We are building a weathertight hand control box in sheet aluminium, and its right-hand end is missing. It gets welded in all round.

Heights count from the underside of the box's base, lengths from the middle, rearward positive. The folded shell gives 118 mm between its front and rear walls, a ceiling at 66, and 2 mm radii in the upper corners. The walls' lower edges are at 3.25, where a gasket seals.

This end carries a key switch (16 mm bush, body 21 across) and a toggle (6 mm bush, body 13 long), both centred 38 high. Place them along the wall. Inside, a stop button's body reaches forward to 35 at the same height, and a terminal strip 14 high stands between -52 and -39. Operators wear gloves. 150 a year.

A flat plate of 2 mm 5052, laser cut. It is the sheet alloy that welds without trouble and suits a box that stands in the rain.

The outline fills the shell's end: 118 wide, from 3.25 to 66 high, with 2 mm upper corners that follow the bends. The weld then runs in an even gap, and the lower edge lies level with the other walls on the gasket.

The key switch sits at -25 in a 16.2 mm hole, the toggle at 10 in a 6.2 mm hole. They are 35 apart, so a gloved hand works one without touching the other. The toggle's body ends at 16.5, 18.5 mm short of the stop button's. The key switch's body starts 27.5 high, well above the top of the terminal strip.

The part in build123d (millimetres):

```python
"""Right box side."""

import math
from build123d import *

SHEET = 2
BEND_R = 2
BOX = (122, 145, 68)
BOX_GASKET = (1.5, 1.25)
BOX_FOOT = SHEET + BOX_GASKET[1]
PANEL_Z = 38
SIDE_CONTROLS = {"key": (-25, 16.2), "deck": (10, 6.2)}


def outline(*corners):
    """A face through corners (x, y), or (x, y, radius) where one is rounded."""
    points, runs = [Vector(c[0], c[1]) for c in corners], []
    for k, corner in enumerate(corners):
        here = points[k]
        if len(corner) < 3:
            runs.append((here,))
            continue
        a, b = (points[k - 1] - here).normalized(), (points[(k + 1) % len(points)] - here).normalized()
        half = math.acos(a.dot(b)) / 2
        runs.append((here + a * (corner[2] / math.tan(half)), here + (a + b).normalized() * corner[2] * (1 / math.sin(half) - 1), here + b * (corner[2] / math.tan(half))))
    edges = []
    for run, following in zip(runs, runs[1:] + runs[:1]):
        if len(run) == 3:
            edges.append(Edge.make_three_point_arc(*run))
        if (following[0] - run[-1]).length > 1e-6:
            edges.append(Edge.make_line(run[-1], following[0]))
    face = Face(Wire(edges))
    return face if face.normal_at().Z > 0 else -face


def both_halves(*corners):
    """The corners of a right half, followed by those of the left."""
    return [*corners, *((-c[0], *c[1:]) for c in reversed(corners))]


def plate(corners, thick, holes=()):
    """A flat piece with round holes (x, y, d)."""
    with BuildPart() as piece:
        with BuildSketch():
            add(outline(*corners))
            for x, y, d in holes:
                with Locations((x, y)):
                    Circle(d / 2, mode=Mode.SUBTRACT)
        extrude(amount=thick)
    return piece.part


BOX_X = BOX[0] / 2 - SHEET
controls = SIDE_CONTROLS.values()

result = plate(both_halves((BOX_X, BOX_FOOT), (BOX_X, BOX[2] - SHEET, BEND_R)), SHEET, [(at, PANEL_Z, d) for at, d in controls])
```
